- Carries the mains entry and power supply of a boxed instrument, as one unit wired on the bench.
- Datum: inner face of the back wall, box centreline, mounting plane.
- Wall: window 39 x 20 mm centred at x -45.5, z 27; 4.5 mm screw holes at x -64.5 and -20, z 65.
- In the window: a fuse holder (hole 12.2 mm, 11.4 over flats) and a cord bushing (11.1 by 10 mm).
- Transformer: 330 g, 42 mm high, 36 mm deep, two M3 screws 60 mm apart.
- Circuit board: 66 x 52 mm, M3 holes on 57 x 43 mm, above all mains parts. Its leads need a tie point.
- Room: x -74.7 to 4, z 3.5 to 108; a round oven comes within 65 mm of the wall.
- 10 g shocks on 0.4 kg. Must be earthed.
- 1,000 a year.

The mains parts need an upright plate behind the window and the board needs a level one above them. One bend in 2 mm S235 gives both, laser cut and powder coated, with bare metal left for an earth stud.

The shelf's top is at z 76. The transformer hangs beneath it and ends at z 32, over the fuse holder and cord, and the board stands on posts above. The shelf reaches 59.7 mm from the wall, 5.7 mm short of the oven, and is 72 mm wide to hold the 66 mm board.

At 10 g the 0.4 kg weighs 40 N. Acting 41 mm from the wall it bends the leg to 40 MPa at its weakest section, the 61 x 2 mm left across the screw nuts' holes. The leg runs down to z 10 and braces against the wall below the two M4 screws.

Flats in both entry holes stop the fuse holder and bushing turning. Clinch nuts and posts give the threads, and a 6 x 2.5 mm slot near the shelf's edge takes a cable tie.

CAD program (CadQuery, mm):

```python
"""Supply bracket.

x runs from the box centreline and z from the mounting plane, as in the brief.
y = 0 is the middle of the box; the back wall's inner face is at y = -74.7.
"""

import cadquery as cq

CLINCH = {3: (4.2, 6.3, 1.5), 4: (5.4, 7.9, 2), 5: (6.4, 8.7, 2)}  # self-clinching nuts: hole, body, height
T, BEND_R = 1.5, 1.5
PLATE = 2  # sheet thickness; the inside bend radius equals it
BOX = 152.4
WALL = BOX / 2
INSIDE = WALL - T
ENTRY_Z = 27
FUSE_X, FUSE_HOLE, FUSE_FLAT = -55, 12.2, 11.4
CORD_X = -35.5
BUSH_HOLE = 11.1
BUSH_FLATS = 10
SUPPLY_SCREWS_X, SUPPLY_SCREW_Z = (-64.5, -20), 65
SUPPLY_X, SUPPLY_W, SUPPLY_LOW, SHELF_Z, SHELF_END, SHELF_R = -37, 72, 10, 76, -15, 3
TRANSFORMER_Y = -34
TRANSFORMER_PITCH = 60
BOARD_Y = -43
BOARD_HOLES = [(x, y) for x in (-28.5, 28.5) for y in (-21.5, 21.5)]
TIE_SLOT_X, TIE_SLOT_L, TIE_SLOT_W, TIE_BAR = -55, 6, 2.5, 4  # the secondary is tied under the shelf's edge

SHELF_HOLES = [(SUPPLY_X + x, BOARD_Y + y) for x, y in BOARD_HOLES] + [(SUPPLY_X + s * TRANSFORMER_PITCH / 2, TRANSFORMER_Y) for s in (1, -1)]


def double_d(d, flats):
    return cq.Sketch().circle(d / 2).rect(d, flats, mode="i")


bend_in = PLATE * BEND_R / T
bend_out = bend_in + PLATE
bracket = (
    cq.Workplane("YZ", origin=(SUPPLY_X, 0, 0))
    .moveTo(-INSIDE, SUPPLY_LOW)
    .lineTo(-INSIDE, SHELF_Z - bend_out)
    .tangentArcPoint((bend_out, bend_out))
    .lineTo(SHELF_END, SHELF_Z)
    .lineTo(SHELF_END, SHELF_Z - PLATE)
    .lineTo(-INSIDE + bend_out, SHELF_Z - PLATE)
    .tangentArcPoint((-bend_in, -bend_in))
    .lineTo(-INSIDE + PLATE, SUPPLY_LOW)
    .close()
    .extrude(SUPPLY_W / 2, both=True)
    .edges("|Z and >Y")
    .fillet(SHELF_R)
)

wall = cq.Workplane("XZ", origin=(0, -INSIDE, 0))
for x, d, flats in ((FUSE_X, FUSE_HOLE, FUSE_FLAT), (CORD_X, BUSH_HOLE, BUSH_FLATS)):
    hole = double_d(d, flats).moved(cq.Location(cq.Vector(x, ENTRY_Z, 0)))
    bracket = bracket.cut(wall.placeSketch(hole).extrude(-PLATE))
bracket = bracket.cut(
    wall.pushPoints([(x, SUPPLY_SCREW_Z) for x in SUPPLY_SCREWS_X])
    .circle(CLINCH[4][0] / 2)
    .extrude(-PLATE)
)

top = cq.Workplane("XY", origin=(0, 0, SHELF_Z))
bracket = bracket.cut(top.pushPoints(SHELF_HOLES).circle(CLINCH[3][0] / 2).extrude(-PLATE))
bracket = bracket.cut(
    top.center(TIE_SLOT_X, SHELF_END - TIE_BAR - TIE_SLOT_W / 2)
    .slot2D(TIE_SLOT_L, TIE_SLOT_W)
    .extrude(-PLATE)
)

result = bracket
```
